Design the tub that holds at least 80 table tennis balls of 40 mm and lets them fall one by one into an upright neck. The datum is the neck's top, on its axis: the neck is 50.8 mm outside and 44 mm inside, with an M3 thread in its front 31.5 mm down. A stirrer shaft of 7.9 mm rises 60 mm toward the machine's column and ends at +34.5; its wire arm sweeps a 44 mm radius at +27.5. The column, 60.3 mm thick, stands 188 mm from the neck. Stay within 250 mm ahead of the neck, 225 mm to each side and 257 mm above it, and clear a bearing boss round the shaft that ends at -35. A separate rim will be glued along the mouth. Children may lean on it with 50 N. Indoors; 2,000 a year.

Eighty balls of 33.5 cm³ fill little more than half the space they lie in. The tub is 317 x 210 mm at the mouth and holds about 6 litres, so even at half filling it takes 90.

It is moulded in ABS. The walls are 3 mm thick. The floor is 4 mm thick within 70 mm of the neck's axis; beyond that it thins to about 2.2 mm on the column's side. The spout's own wall runs from 2.6 mm at the shoulder to 1.8 mm at its end. Every section is wider than the one below, so the tub leaves its core without slides and the floor falls to the outlet everywhere. It falls least on the column's side, about 5° near the outlet, and there the stirring arm passes above it.

The spout reaches 39.5 mm down the neck and ends in a shoulder that rests on the neck's top. Its bore widens downward by draft, so it is tightest, 51.15 mm, at the shoulder. Above, the throat opens from 44 mm. The shaft enters through a 9.9 mm hole, far too small for a ball.

A flange 2 mm thick stiffens the mouth and seats the rim. The outside is painted; the spout's screw hole is drilled afterwards.

The leaning child sets the floor's thickness. 50 N on the far edge, 190 mm from the neck's axis, make 9.5 N m. Reckoned as a flat plate round the spout's radius of 28 mm, the floor carries 9500 / (2π x 28) = 54 N mm per mm there. Drawn like the walls, it would be only 1.9 mm thick beside the spout and see 6 x 54 / 1.9² = 90 MPa; ABS yields at about 40. So the floor is thickened from below to 4 mm, out to 70 mm from the axis. That brings the stress down to 6 x 54 / 4² = 20 MPa. Where the thickening ends, the floor carries 9500 / (2π x 70) = 22 N mm per mm, which is 27 MPa at its thinnest, 2.2 mm.

CAD program (CadQuery, mm):

```python
"""Hopper. The origin is the spout's end on the neck's axis, 39.5 mm under the neck's top; the column stands toward -x, and the front is -y."""

import math
import cadquery as cq

PASSAGE = 44  # bore of the ball path
THIN = 2
THICK = 3
DRAFT, LEAST = 1, 0.6  # degrees
M3_FREE = 3.4
SHAFT = 7.938
NECK_X = 188
STIRRER_X = 128
SPOUT_L = 39.5
SPOUT_D = 56.4
SPOUT_SCREW = 8
HOPPER_ROWS = [  # height over the spout's end, left, right, half width, corner radius
    (42, -38, 31, 32, 30), (47, -80, 50, 57, 50), (53, -100, 72, 74, 60), (61, -114, 98, 86, 66), (73, -123, 126, 93, 70),
    (87, -126, 152, 97, 72), (102, -127, 171, 99, 73), (119, -128, 181, 101, 74), (142, -129, 185, 103, 75), (176, -130, 187, 105, 76)]
HOPPER_FLANGE = 2.5
FLOOR_T, FLOOR_R = 4.2, 70  # the floor round the spout, where a leaning child bends it most; measured upright, so that it is 4 thick on the slope
NECK_D = 50.8


def outline(z, left, right, half, r):
    """A rectangle with round corners at height z."""
    m = r * (1 - math.sqrt(0.5))
    return (
        cq.Workplane("XY", origin=(0, 0, z))
        .moveTo(left, half - r)
        .lineTo(left, r - half)
        .threePointArc((left + m, m - half), (left + r, -half))
        .lineTo(right - r, -half)
        .threePointArc((right - m, m - half), (right, r - half))
        .lineTo(right, half - r)
        .threePointArc((right - m, half - m), (right - r, half))
        .lineTo(left + r, half)
        .threePointArc((left + m, half - m), (left, half - r))
        .close()
        .val()
    )


def boss(z, d, height, draft):
    """A round feature on the neck's axis that narrows by its draft on its way from height z."""
    tip = d / 2 - abs(height) * math.tan(math.radians(draft))
    axis = cq.Vector(0, 0, math.copysign(1, height))
    return cq.Workplane(obj=cq.Solid.makeCone(d / 2, tip, abs(height), cq.Vector(0, 0, z), axis))


def hopper_rows(count=37):
    """Rows at even steps, on curves through the given ones that never overshoot them."""
    rows, out = HOPPER_ROWS, []
    rates = [[v - u for u, v in zip(a, b)] for a, b in zip(rows, rows[1:])]
    slopes = [rates[0], *([2 * p * q / (p + q) for p, q in zip(a, b)] for a, b in zip(rates, rates[1:])), rates[-1]]
    for i in range(count):
        s = i * (len(rows) - 1) / (count - 1)
        k = min(int(s), len(rows) - 2)
        t = s - k
        out.append([(1 + 2 * t) * (1 - t) ** 2 * a + t * (1 - t) ** 2 * p + t * t * (3 - 2 * t) * b + t * t * (t - 1) * q for a, b, p, q in zip(rows[k], rows[k + 1], slopes[k], slopes[k + 1])])
    return out


def hopper_form(inset):
    rows, sections = hopper_rows(), []
    for k, (z, left, right, half, r) in enumerate(rows):
        a, b = rows[max(k - 1, 0)], rows[min(k + 1, len(rows) - 1)]
        off = [inset * math.hypot(1, (b[i] - a[i]) / (b[0] - a[0])) for i in (1, 2, 3)]
        left, right, half = left + off[0], right - off[1], half - off[2]
        sections.append(outline(z, left, right, half, min(r - off[2], (right - left) / 2 - 1)))
    return cq.Workplane(obj=cq.Solid.makeLoft(sections))


def hopper_flange():
    top, left, right, half, r = HOPPER_ROWS[-1]
    rims = []
    for drop in (0, THIN):
        out = HOPPER_FLANGE - drop * math.tan(math.radians(DRAFT))
        rims.append(outline(top - drop, left - out, right + out, half + out, r + out))
    return cq.Workplane(obj=cq.Solid.makeLoft(rims, True))


def hopper_blank():
    floor = HOPPER_ROWS[0][0]
    room = hopper_form(THICK)
    # the room inside, let down by the floor's thickness
    thicker = room.translate((0, 0, -FLOOR_T)).intersect(boss(floor + 18, 2 * FLOOR_R, -30, DRAFT))
    stirrer = cq.Workplane("XY", origin=(STIRRER_X - NECK_X, 0, floor - 2)).circle((SHAFT + 2) / 2).extrude(12)
    return (
        hopper_form(0)
        .union(thicker)
        .union(boss(floor + 1.5, SPOUT_D, -floor - 1.5, LEAST))
        .union(hopper_flange())
        .cut(room)
        .cut(boss(SPOUT_L, NECK_D + 0.35, -SPOUT_L, -LEAST))
        .cut(boss(SPOUT_L, PASSAGE, 10, -3))
        .cut(stirrer)
    )


screw = cq.Workplane("XZ", origin=(0, 0, SPOUT_SCREW)).circle(M3_FREE / 2).extrude(SPOUT_D)

result = hopper_blank().cut(screw)
```
